A desk planter of 570 g with its plant must not slide or scratch the table, even when a hand presses down with 100 N. Its flat underside reaches 33 mm to each side of the pot's axis, 39 forward and 41 back, has to stand 1 mm above the table, and can be recessed by 0.5 mm where this part sits. Four 6.6 mm screw shafts open in it at (±28.5, ±28) and must stay within a driver's reach, and an overflow pipe of about 12 mm at (−31, 10) must be able to run out sideways; 50,000 a year.

Grip without marks calls for rubber, and a flat ring can be die-cut from self-adhesive EPDM sheet with no mould. The sheet is 1.5 mm thick: 0.5 mm sits in the recess, which keeps the edge from peeling, and 1 mm lifts the base.

The ring follows the underside, 32 mm to each side, 38 forward and 40 back, so the planter stands on its widest possible line. It is 15 mm broad. That gives about 2,800 mm², or 0.04 MPa under the hand.

Round bites of 7.5 mm at the corners clear the screw shafts, so the planter can be opened with the foot in place. A larger bite of 13.4 mm surrounds the overflow pipe. Its centre lies near the ring's outer edge, so the bite is open to the side and water can leave.

The model, in CadQuery:

```python
"""Foot."""

import math
import cadquery as cq

TOWER_X = 28.5
TOWER_Y = 28
TOWERS = [(x, y) for y in (-TOWER_Y, TOWER_Y) for x in (-TOWER_X, TOWER_X)]
TANK_WALL = 1.2
OVERFLOW = (-31, 10)  # a standpipe that runs out under the base, and lets the air out
OVERFLOW_BORE = 9
OVERFLOW_D = OVERFLOW_BORE + 2 * TANK_WALL
FOOT = (32, 38, 40, 3)  # half width, front, back, fullness
FOOT_W = 15
FOOT_T = 1.5
FOOT_NOTCH_D = 7.5  # at each tower
COUNT = 48


def squircle(half, front, back, full):
    """A closed curve between an ellipse (fullness 2) and a rectangle."""
    points = []
    for k in range(COUNT):
        angle = math.pi / 2 + 2 * math.pi * k / COUNT
        c, s = math.cos(angle), math.sin(angle)
        reach = (abs(c) ** full + abs(s) ** full) ** (-1 / full)
        points.append((half * reach * c, (back if s > 0 else front) * reach * s))
    return points


half, front, back, full = FOOT
knots = list(range(COUNT + 1))

foot = (
    cq.Workplane("XY")
    .spline(squircle(half, front, back, full), periodic=True, parameters=knots, makeWire=True)
    .spline(
        squircle(half - FOOT_W, front - FOOT_W, back - FOOT_W, full),
        periodic=True,
        parameters=knots,
        makeWire=True,
    )
    .extrude(FOOT_T)
)

# the driver reaches the screws beside it
notches = cq.Workplane("XY").pushPoints(TOWERS).circle(FOOT_NOTCH_D / 2).extrude(FOOT_T)
overflow = cq.Workplane("XY").center(*OVERFLOW).circle(OVERFLOW_D / 2 + 1).extrude(FOOT_T)

result = foot.cut(notches).cut(overflow)
```
